Core of a fire nozzle that changes from jet to fog. Distances run forward from the face of the valve it screws into.

- Valve: female G1, 15 deep, 25 bore.
- Baffle: foot of 10 diameter, tapped M5, held by a screw from behind. Its cone opens at 60° to the axis, to a rim of 33 diameter that lies 37.3 ahead of the foot.
- The slit between body and cone should be about 220 mm², to pass 7 l/s at 6 bar.
- Sleeve: bore 40, slides 20 over the body. Its rear end moves between 5 and 25, its front between 112 and 132. It must seal at both ends of travel, and not turn or come off.
- The sleeve's 4 mm guide point moves between 54 and 74.
- 12 bar; up to 520 N pushes the body back into the valve.
- Grit up to 2 mm.
- Ten a year.

The body is turned from brass, which suits a sliding sleeve and doesn't rust. It is bored from both ends, 26 behind and 31 in front, leaving a 12 mm web at 66 to 78 for the baffle.

With the foot on the web, the baffle's rim comes at 115.3. Ending the body at 112 puts the rim 3.3 ahead, and a 31 mm mouth then leaves a slit of 2.36: 221 mm², and wide enough for the grit.

Five 10 mm ports through the web give 393 mm², so the slit stays the narrowest place. They run 10 mm on into the wall of the rear bore, since they reach beyond its radius.

O-ring grooves at 36 and 96 stay under the sleeve throughout its travel. Between them a slot 4 wide and 24.6 long takes the guide point. It is 2.5 deep and lies between two ports, where the wall is thickest.

The model, in build123d:

```python
"""Nozzle body. Bored from both ends; the web between the bores carries the baffle and has five ports.
z runs forward, and the valve's face lies at z = 172 (NOZZLE_S)."""

import math
from build123d import *

CLEAR = {3: 3.4, 4: 4.5, 5: 5.5, 6: 6.6, 8: 9, 10: 11}  # clearance holes, ISO 273 medium
G1 = (33.2, 2.309)
KEY_DEPTHS = {4: (2.5, 1.8), 6: (3.5, 2.8), 8: (4, 3.3)}
GROOVE_W = 3.4
GROOVE_DEPTH = 2
VALVE_S = 140
VALVE_L = 64
VALVE_THREAD = 15
NOZZLE_S = VALVE_S + VALVE_L / 2
NOZZLE_D, NOZZLE_END, NOZZLE_SEAL_S = 40, 284, (208, 268)
NOZZLE_BORE, WEB_S, WEB_T, PORT_D, PORT_PCD, PORT_DEPTH = 26, 238, 12, 10, 20.6, 22
SEAT_D = 31
SLEEVE_TRAVEL = 20
GUIDE_S = 246
GUIDE_SLOT = (4, 4, SLEEVE_TRAVEL + 4.6)


def polar(r, angle):
    return r * math.cos(math.radians(angle)), r * math.sin(math.radians(angle))


def circle_of(d, count, start=45):
    return [polar(d / 2, start + 360 * k / count) for k in range(count)]


FLIP = Rot(180, 0, 0)
PORTS = circle_of(PORT_PCD, 5, 36)
CUT = Mode.SUBTRACT
ON_BASE = (Align.CENTER, Align.CENTER, Align.MIN)


def half_section(*points, edge=0.5):
    """The section of a turned piece from (diameter, z) points, its outer corners chamfered. A third number is that corner's own chamfer."""
    flat = [Vector(p[0] / 2, p[1]) for p in points]
    hand = sum(a.cross(b).Z for a, b in zip(flat, flat[1:] + flat[:1]))
    outline = []
    for k, p in enumerate(flat):
        back, ahead = flat[k - 1] - p, flat[(k + 1) % len(flat)] - p
        size = points[k][2] if len(points[k]) > 2 else min(edge, back.length / 3, ahead.length / 3)
        square = abs(back.normalized().dot(ahead.normalized())) < 0.1
        if size and square and p.X > 0 and ahead.cross(back).Z * hand > 0:
            outline += [p + back.normalized() * size, p + ahead.normalized() * size]
        else:
            outline.append(p)
    return Plane.XZ * Face(Wire.make_polygon(outline))


def ring_section(bore, d, z0, z1, edge=0.5):
    return half_section((bore, z0), (d, z0), (d, z1), (bore, z1), edge=edge)


def rod(d, z0, z1, at=((0, 0),), plane=Plane.XY, mode=Mode.ADD):
    """Round bosses, or with mode=CUT holes, from z0 to z1 over a plane."""
    with Locations(*[plane.location * Pos(*p, min(z0, z1)) for p in at]):
        Cylinder(d / 2, abs(z1 - z0), align=ON_BASE, mode=mode)


def pierce(d, at, plane=Plane.XY, span=(-1, 13)):
    rod(d, *span, at, plane, CUT)


def about(size, middle=0):
    return middle - size / 2, middle + size / 2


def seal_grooves(d, *places):
    """O-ring grooves in a spigot that enters a bore of diameter d."""
    for z in places:
        revolve(ring_section(d - 2 * GROOVE_DEPTH, d + 2, *about(GROOVE_W, z), edge=0), Axis.Z, mode=CUT)


def key_shape(key, z, r0, r1, mode=Mode.ADD):
    """A round-ended key or its seat along z, on the +x side of a shaft."""
    with BuildSketch(Plane.YZ.offset(r0), mode=Mode.PRIVATE) as seat:
        with Locations((0, z)):
            SlotOverall(key[2], key[0], rotation=90)
    extrude(seat.sketch, r1 - r0, mode=mode)


def key_floor(key, d):
    return d / 2 - KEY_DEPTHS[key[0]][0]


start, land, face = NOZZLE_S - VALVE_THREAD + 1, NOZZLE_D - 0.1, WEB_S + WEB_T
with BuildPart() as body:
    revolve(half_section((NOZZLE_BORE, start, 0), (G1[0], start, 1.2), (G1[0], NOZZLE_S - 4, 0), (30, NOZZLE_S - 4), (30, NOZZLE_S), (land, NOZZLE_S), (land, NOZZLE_END, 1),
                         (SEAT_D, NOZZLE_END, 0), (SEAT_D, face), (0, face), (0, WEB_S), (NOZZLE_BORE, WEB_S)), Axis.Z)
    seal_grooves(NOZZLE_D, *NOZZLE_SEAL_S)
    pierce(PORT_D, PORTS, span=(face - PORT_DEPTH, face))
    with Locations(*[Pos(*at, face - PORT_DEPTH) * FLIP for at in PORTS]):
        Cone(PORT_D / 2, 0, 0.3 * PORT_D, align=ON_BASE, mode=CUT)  # the drill's point
    pierce(CLEAR[5], [(0, 0)], span=(WEB_S, face))
    key_shape(GUIDE_SLOT, GUIDE_S - SLEEVE_TRAVEL / 2, key_floor(GUIDE_SLOT, NOZZLE_D), NOZZLE_D, CUT)

result = body.part
```
